Cables leave a robot's column in a conduit and loop round its shoulder. Where the loop begins, something must hold the conduit well away from the casting.

Datum: a milled pad on the column with two M10 threads, 50 mm apart.
- The conduit's centre lies 215 mm out from the pad and 88 mm above the line through the threads, and runs parallel to that line.
- A bought clamp holds it: two M6 screws at 60 mm centres, set across the conduit, with the conduit's centre 30 mm above the clamp's sole.
- The swinging loop pulls with up to 100 N in any direction.
- Clamp and pad screws must be reachable with a straight key.
- The hall is hosed down.
- Quantity: 800 a year.

The clamp's sole must stand at right angles to the pad, 58 mm above the threads. One bent plate gives both faces without a weld. It is S355, 10 mm thick, laser-cut, bent once with a 15 mm inside radius, then tumbled and painted.

The foot is 84 wide with two 11 mm holes. It is weakest across these holes. The conduit lies 210 mm out from the middle of the foot's plate and 88 mm above the holes, so the worst pull has a lever of √(210² + 88²) = 228 mm, and 100 N × 228 mm over 62 x 10 is 22 MPa. The arm is as wide as the foot at the bend. From there it tapers to 40 at the tip, as the bending fades and the clamp is only 30 wide.

The clamp's two M6 threads are tapped straight into the plate, 185 and 245 mm from the pad. Ten millimetres of thread is ample, and no nuts have to be held from below. The arm's corners are rounded by 8 mm so that they don't chafe the conduit. The foot's two lie at the column, away from it, and stay square.

The model, in build123d:

```python
"""Tail bracket. The arm runs along +y with the clamp's sole on z = 0, and the brief's "above" is toward -z. The pad lies at y = -25, the line through its threads at z = 58."""

import math
from dataclasses import dataclass
from build123d import *

CENTRE = [(0, 0)]


def pair(pitch):
    return [(-pitch / 2, 0), (pitch / 2, 0)]


THREADS = {3: (0.5, 3.4, 5.5, 2.5), 4: (0.7, 4.5, 7, 3), 5: (0.8, 5.5, 8.5, 4), 6: (1, 6.6, 10, 5), 8: (1.25, 9, 13, 6),
           10: (1.5, 11, 16, 8), 12: (1.75, 13.5, 18, 10), 16: (2, 17.5, 24, 14), 20: (2.5, 22, 30, 17), 24: (3, 25, 36, 19)}
PITCH, CLEAR, HEAD, KEY = ({d: row[k] for d, row in THREADS.items()} for k in range(4))
HOSE_STUD = (10, 12)
BRACKET = 10
BRACKET_BEND = 15
CLAMP_PITCH = 60
BRACKET_WIDTH, FOOT_HOLES, FOOT_LENGTH = 84, 58, 76
MAST_CLAMP = (55, 37)
MAST_HOSE = (250, 457)
TAIL_CLAMP = 190
BRIDGE_CLAMP = 458
BRIDGE_HOSE = 200
ARM_HOSE = 270
HANGER_HOSE = (68, -48)


def half_section(points, at=Location()):
    """A turned outline of (radius, z) points."""
    with BuildSketch(Plane.XZ) as outline:
        Polygon(*points, align=None)
    return outline.sketch.moved(at)


def outline_of(points):
    """A flat outline of (x, y) or (x, y, corner radius) points."""
    with BuildSketch() as outline:
        Polygon(*[p[:2] for p in points], align=None)
        for x, y, radius in (p for p in points if len(p) == 3):
            fillet(outline.vertices().sort_by_distance((x, y, 0))[0], radius)
    return outline.sketch


@dataclass
class Holes:
    """Like holes that go down from z = 0 of a face: drilled, tapped, reamed, or spot-faced from above."""
    name: str
    at: Location
    spots: list
    d: float
    depth: float
    kind: str = "drill"
    pitch: float = 0
    drilled: float = 0
    above: float = 0

    @property
    def lead(self):
        return self.pitch or PITCH[self.d]

    @property
    def core(self):
        return {"tap": round(self.d - self.lead + 0.01, 1) if self.kind == "tap" else 0,
                "ream": self.d - 0.2 if self.d < 13 else math.floor(2 * self.d - 0.2) / 2}.get(self.kind, self.d)

    @property
    def core_depth(self):
        return self.drilled or self.depth + (3 * self.lead if self.kind == "tap" else 0)


def hole_tools(patterns):
    """What drills, taps and reamers take away."""
    tools = []
    for holes in patterns:
        r, core = holes.d / 2, holes.core / 2
        foot = [(core, -holes.depth), (core, -holes.core_depth)] if holes.core_depth > holes.depth else []
        with BuildPart(mode=Mode.PRIVATE) as hole:
            revolve(half_section([(0, holes.above), (r, holes.above), (r, -holes.depth), *foot, (0, -holes.core_depth)]), Axis.Z)
        tools += [hole.part.solid().moved(holes.at * Pos(*spot)) for spot in holes.spots]
    return tools


BRACKET_SCREWS = pair(50)


def plate_with(points, screws=()):
    """A bracket's flat outline with round corners and the holes for its screws."""
    with BuildSketch() as plate:
        Polygon(*points, align=None)
        fillet(plate.vertices().filter_by(lambda v: abs(v.Y) > 1e-6), 8)
        for spot in screws:
            with Locations(spot):
                Circle(CLEAR[10] / 2, mode=Mode.SUBTRACT)
    return plate.sketch


def clamp_taps(x, y, turn):
    return Holes("cable clamp screws", Pos(x, y, BRACKET) * Rot(0, 0, turn), pair(CLAMP_PITCH), 6, BRACKET + 2, "tap")


def hose_tap(x, y):
    return Holes("hose clamp", Pos(x, y, BRACKET), CENTRE, HOSE_STUD[0], BRACKET + 4, "tap")


BRACKET_TAPS = {"Hose mast": [clamp_taps(*MAST_CLAMP, 0), hose_tap(*MAST_HOSE)], "Tail bracket": [clamp_taps(0, TAIL_CLAMP, 90)],
                "Elbow bridge": [clamp_taps(0, -BRIDGE_CLAMP, 90), hose_tap(0, -BRIDGE_HOSE)], "Hose arm": [hose_tap(0, -ARM_HOSE)],
                "Hose hanger": [hose_tap(*HANGER_HOSE)]}


def add_foot():
    """The bent foot of a bracket, at its edge y = 0."""
    outer = BRACKET + BRACKET_BEND
    side = outline_of([(1, 0), (1, BRACKET), (-BRACKET_BEND, BRACKET, BRACKET_BEND), (-BRACKET_BEND, FOOT_LENGTH), (-outer, FOOT_LENGTH),
                       (-outer, 0, outer)])
    extrude(Plane.YZ * side, BRACKET_WIDTH / 2, both=True)
    with Locations(*[Pos(x, -outer, FOOT_HOLES) * Rot(90, 0, 0) for x, _ in BRACKET_SCREWS]):
        Hole(CLEAR[10] / 2, BRACKET + 1)


half, end = BRACKET_WIDTH / 2, TAIL_CLAMP + CLAMP_PITCH / 2 + 14
with BuildPart() as bracket:
    extrude(plate_with([(-half, 0), (half, 0), (half, 20), (20, end), (-20, end), (-half, 20)]), BRACKET)
    add(hole_tools(BRACKET_TAPS["Tail bracket"]), mode=Mode.SUBTRACT)
    add_foot()

result = bracket.part
```
